A robot's left mop pad is raised by ramps when its motor reverses. Going forward again, something must drive the pad down and then press it on the floor. That is this part's job.

Heights are from the cross pin's centre with the pad on the floor:
- The pin is 2.5 mm thick and 16 mm long, through a 12 mm spindle.
- It lies in a turning hub with two openings. Their floors are ramps that climb 12 mm in 140 degrees, and their side walls stand 1.53 mm beyond the pin's centre line at each end of its path, measured at the hub's top. Below it they close in by 0.6 degrees, to 1.37 mm at the lowered pin.
- The hub's top is at 15.6 mm. The raised spindle reaches 14.9 mm.
- A spring seat with a central point presses down from above with 2.6 N and doesn't turn.
- A fixed brake shoe drags on the spindle with 0.017 N m, so that the hub turns past the pin until a side wall catches it.
- The part may float from 1.5 mm below to 2.1 mm above its normal place, in a bore of 10 mm radius.
- During lifting, the spring must not load the pin.
- Damp; 300,000 a year.

To push the pin down wherever it is, the cam needs the same helix as the hub, upside down. Two curved teeth hang from a thin disc into the hub's openings, with ramps of the same pitch above the pin. When the hub turns forward it takes the teeth along, and they screw the pin down.

The disc lies 17.1 mm above the pin's centre, 1.5 mm clear of the hub's top. So with the pad on the floor, the spring's 2.6 N goes through the teeth into the pin and presses the cloth. When the lift begins, the disc comes to rest on the hub, which then carries the spring, and the pad rises against only its weight and the brake's drag.

At each end the teeth reach 1.35 mm beyond the pin's centre line at the disc. They taper by the same 0.6 degrees as the hub's walls and so stay 0.2 mm short of them, and slide freely. At the disc they fill the ring from 6.15 to 8.4 mm radius, round the spindle. Acetal slides on the steel pin and under the seat's point. All ramps face down, so a plain two-part mould forms it.

The part in build123d (millimetres):

```python
"""Left lift cam, built upside down: +z points to the floor, and z = 0 lies 6 mm below the centre of the lowered cross pin.

UPRIGHT_Z (the height of z = 0), CROSS_PIN_Z and CAM_Z are heights above the floor.
"""

from functools import cache
from math import acos, atan2, cos, degrees, radians, sin, tan
from build123d import *

def polar(r, angle, about=(0, 0)):
    return about[0] + r * cos(radians(angle)), about[1] + r * sin(radians(angle))


DRAFT = 0.6
UPRIGHT_Z = 38.8
LIFT = 10.5
SPINDLE_R = 6
CROSS_PIN_Z = 44.8
RAMP = 140
CAM_FLOAT = (-1.5, 2.1)
CAM_Z = (61.9, 63.3)


def disc(r, at=(0, 0)):
    return Face(Wire.make_circle(r)).moved(Pos(at[0], at[1]))


def outline(*arcs):
    """A face bounded by points and three-point arcs, joined by straight lines."""
    edges = []
    for this, following in zip(arcs, [*arcs[1:], arcs[0]]):
        if len(this) == 3:
            edges.append(Edge.make_three_point_arc(*this))
        if (Vector(this[-1]) - Vector(following[0])).length > 1e-5:
            edges.append(Edge.make_line(this[-1], following[0]))
    face = Face(Wire(edges))
    return face if face.normal_at().Z > 0 else -face


def polygon(*corners):
    """Corners (x, y), or (x, y, radius) where they are rounded."""
    arcs = []
    for before, corner, after in zip([corners[-1], *corners], corners, [*corners[1:], corners[0]]):
        at = Vector(corner[:2])
        if len(corner) < 3 or not corner[2]:
            arcs.append([at])
            continue
        a, b = (Vector(before[:2]) - at).normalized(), (Vector(after[:2]) - at).normalized()
        half, r = acos(a.dot(b)) / 2, corner[2]
        arcs.append([at + a * (r / tan(half)), at + (a + b).normalized() * (r / sin(half) - r), at + b * (r / tan(half))])
    return outline(*arcs)


def prisms(sketches, start, end, slope=DRAFT, plane=Plane.XY, radius=0):
    """Sketches extruded from start to end, narrowing by the draft as they go. radius rounds the edges at the end."""
    way, solids = Vector(0, 0, 1 if end > start else -1), []
    for face in [f for s in (sketches if isinstance(sketches, list) else [sketches]) for f in s.faces()]:
        solid = extrude(face.moved(Pos(0, 0, start)), abs(end - start), dir=way, mode=Mode.PRIVATE).solid()
        if slope:
            solid = solid.draft([f for f in solid.faces() if abs(f.normal_at().Z) < 0.5], Plane((0, 0, start), z_dir=way), slope)
        if radius:
            solid = solid.fillet(radius, solid.edges().filter_by_position(Axis.Z, end - 0.01, end + 0.01))
        solids.append(solid.moved(plane.location))
    return solids


def prism(sketch, start, end, slope=DRAFT, plane=Plane.XY):
    return prisms(sketch, start, end, slope, plane)[0]


def pad(sketches, start, end, slope=DRAFT, plane=Plane.XY, radius=0):
    add(prisms(sketches, start, end, slope, plane, radius))


PIN_Z = UPRIGHT_Z - CROSS_PIN_Z


def above_ramp(z, half_width):
    """All that lies above a ramp which starts at z and climbs through RAMP degrees, between the two posts of the mop gear's hub."""
    pitch, spare, top = (LIFT - CAM_FLOAT[0]) * 360 / RAMP, 18, UPRIGHT_Z - CAM_Z[0]
    helix = lambda r: Edge.make_helix(pitch, pitch * (RAMP + 2 * spare) / 360, r, (0, 0, z + pitch * spare / 360), (0, 0, -1), 0, False)
    start = degrees(atan2(helix(5).start_point().Y, helix(5).start_point().X))
    ramp = Solid.extrude(Face.make_surface_from_curves(helix(5.6), helix(10)), (0, 0, -30)).moved(Rot(0, 0, spare - start))
    far_wall = [polar(half_width, -RAMP - 90, polar(r, -RAMP)) for r in (12, 3)]
    between = prism(polygon((3, half_width), (12, half_width), (12, -12), (-6, -12), *far_wall, (0, -2)), top, 0)
    return [(ramp & between).moved(Rot(0, 0, turn)) for turn in (0, 180)]


RAMP_GAP = 1.62  # from the cross pin's middle to a ramp, along the spindle


@cache
def make_left_lift_cam():
    """Its ramps screw the pin down. The mop spring presses it on the hub's posts until the pad meets the floor, so lifting works against no spring."""
    under, top = (UPRIGHT_Z - z for z in CAM_Z)
    tube = prism(disc(8.4) - disc(SPINDLE_R + 0.15), under, 0)
    with BuildPart() as part:
        pad(disc(8.4), under, top, 2)
        add([tooth & tube for tooth in above_ramp(PIN_Z - RAMP_GAP, 1.35)])
    return part.part


result = make_left_lift_cam()
```
